One shaft carries everything that turns in a servo motor. Distances run backward from its front end, which bears on a gear's cam.

- 0 to 10: cam hub, Ø8 bore, keyway for a 2 × 2 × 8 key; an M3 end screw reaches in 6.
- 12 to 19: lip seal for Ø8.
- 21 to 27: ball bearing, Ø8 bore, held by a 0.8 circlip in front.
- 32.5 to 48.5: magnet core, Ø9 bore with a flat 4.03 from the axis, pressed on.
- 59 to 68.5: brake hub, Ø7 bore, same key.
- 79.5 to 84.5: ball bearing, Ø5 bore.
- 84.5 to 98: resolver rotor, Ø4 bore with a flat 1.52 from the axis in its rear 10 only, clamped against that bearing's inner ring by an M4 nut 3.2 thick.

Core and resolver must agree in angle. Core, hub and rear bearing go on from behind. Torque peaks at 0.48 N m, the brake holds 0.32, and speed reaches 5,100 rpm. Yearly number: 5,000.

Strength doesn't size this shaft. On the 6.8 mm left beside the front keyway, 0.48 N m gives 16 × 480 / (π × 6.8³) = 8 MPa. The seats do, so C45 is enough. It is turned, milled, hardened under the seal's lip and ground on the seats.

A Ø11 collar between core and front bearing gives both a shoulder. Behind it the diameters only fall: 9, 7, 5 and 4. Each piece therefore slides over the smaller seats to its own shoulder.

A straight knurl, Ø9.08 and 6 long, grips the core next to the collar. The flats for core and resolver lie on the same side and are milled in one holding, which ties the two angles together.

The Ø4 tail starts 0.3 inside the rear bearing, so the nut presses the resolver's rotor on the inner ring and not on the shaft's step. The shaft is 102 long and ends just behind the nut.

The part in CadQuery (millimetres):

```python
"""Motor shaft. It stands on its rear end at z = 0, with its front end at z = 102; names in _Z are heights above the motor's floor, 3.5 below the rear end."""

import cadquery as cq

FIT = 0.03  # a pilot's clearance, off the shaft
LEAD = 0.4  # lead-in chamfer of pilots and seats
PITCH = {2: 0.4, 2.5: 0.45, 3: 0.5, 4: 0.7, 5: 0.8}
FACE_Z = 80.5  # the motor's mounting face, 25 behind the shaft's front end
FRONT_BEARING = (8, 19, 6)
FRONT_Z = 78.5
REAR_BEARING, REAR_BEARING_Z = (5, 16, 5), 21  # 625
BEARING_PRESS = 0.005  # the shaft's seats are k5
SHAFT_CLIP = (7.6, 0.8, 0.9)
CLIP_Z = FRONT_Z + FRONT_BEARING[2]
SHEET, SHEETS, STACK_Z = 0.5, 32, 57
STACK_H = SHEET * SHEETS
CORE_BORE = 9
KNURL_D, KNURL_L = 9.08, 6  # the straight knurl that holds the core
CORE_FLAT, TAIL_FLAT, TAIL_FLAT_Z = 4, 1.5, 18  # from the axis, and where the tail's flat ends
SHAFT_Z, SHAFT_END_Z, END_THREAD_H = 3.5, FACE_Z + 25, 7
TAIL_SEAT_D = 4
HUB_SEAT_D = 7
NECK_D = CORE_BORE - FIT
COLLAR_D = 11
TAIL_Z = REAR_BEARING_Z + 0.3  # the tail ends inside the rear bearing, so that the resolver's rotor bears on its inner ring
KEY_W, KEY_L, KEY_DEPTH, CAM_KEY_Z, BRAKE_KEY_Z = 2, 8, 1.2, 100.5, 41.5  # DIN 6885
HUB_Z = 37
HUB_H = 9.5
SHAFT_STEPS = [(TAIL_SEAT_D, TAIL_Z), (REAR_BEARING[0] + BEARING_PRESS, REAR_BEARING_Z + REAR_BEARING[2]), (HUB_SEAT_D - FIT, HUB_Z + HUB_H),
               (NECK_D, STACK_Z + STACK_H - KNURL_L), (KNURL_D, STACK_Z + STACK_H), (COLLAR_D, FRONT_Z),
               (FRONT_BEARING[0] + BEARING_PRESS, CLIP_Z), (FRONT_BEARING[0] - 0.01, SHAFT_END_Z)]
FLATS = [(TAIL_FLAT, SHAFT_Z, TAIL_FLAT_Z), (CORE_FLAT, HUB_Z + HUB_H, STACK_Z + STACK_H)]  # from the axis, and both ends


def rims(part, d, z):
    """The circular edges of diameter d at height z."""
    return part.edges("%CIRCLE").filter(lambda e: abs(e.radius() - d / 2) < 0.005 and abs(e.Center().z - z) < 0.005)


def tube(bore, outside, height):
    """A plain ring that stands on z = 0."""
    return cq.Workplane().circle(outside / 2).circle(bore / 2).extrude(height)


def drill_depth(thread, depth):
    return depth + 1.6 * PITCH[thread]


def tapped(thread, depth):
    """A blind thread with its core hole, from z = 0 downward."""
    core = cq.Workplane().circle((thread - PITCH[thread]) / 2).extrude(-drill_depth(thread, depth))
    return cq.Workplane().circle(thread / 2).extrude(-depth).union(core)


length = SHAFT_END_Z - SHAFT_Z
profile = [(0, 0)]
for (d, top), low in zip(SHAFT_STEPS, [SHAFT_Z] + [z for _, z in SHAFT_STEPS]):
    profile += [(d / 2, low - SHAFT_Z), (d / 2, top - SHAFT_Z)]
profile.append((0, length))

shaft = cq.Workplane("XZ").polyline(profile).close().revolve(360, (0, 0, 0), (0, 1, 0))
shaft = rims(shaft, TAIL_SEAT_D, 0).chamfer(LEAD)
shaft = rims(shaft, SHAFT_STEPS[-1][0], length).chamfer(LEAD)
shaft = rims(shaft, SHAFT_STEPS[1][0], TAIL_Z - SHAFT_Z).chamfer(0.2)
shaft = shaft.cut(tube(SHAFT_CLIP[0], COLLAR_D, SHAFT_CLIP[2]).translate((0, 0, CLIP_Z - SHAFT_Z)))
for d, z in ((FRONT_BEARING[0], CAM_KEY_Z), (HUB_SEAT_D, BRAKE_KEY_Z)):
    keyway = cq.Workplane("YZ", origin=(d / 2 - KEY_DEPTH, 0, z - SHAFT_Z)).slot2D(KEY_L, KEY_W, 90).extrude(KEY_W)
    shaft = shaft.cut(keyway)
for flat, low, high in FLATS:
    shaft = shaft.cut(cq.Workplane(origin=(flat, 0, low - SHAFT_Z)).box(1, COLLAR_D, high - low, centered=(False, True, False)))
shaft = shaft.cut(tapped(3, END_THREAD_H).translate((0, 0, length)))

result = shaft
```
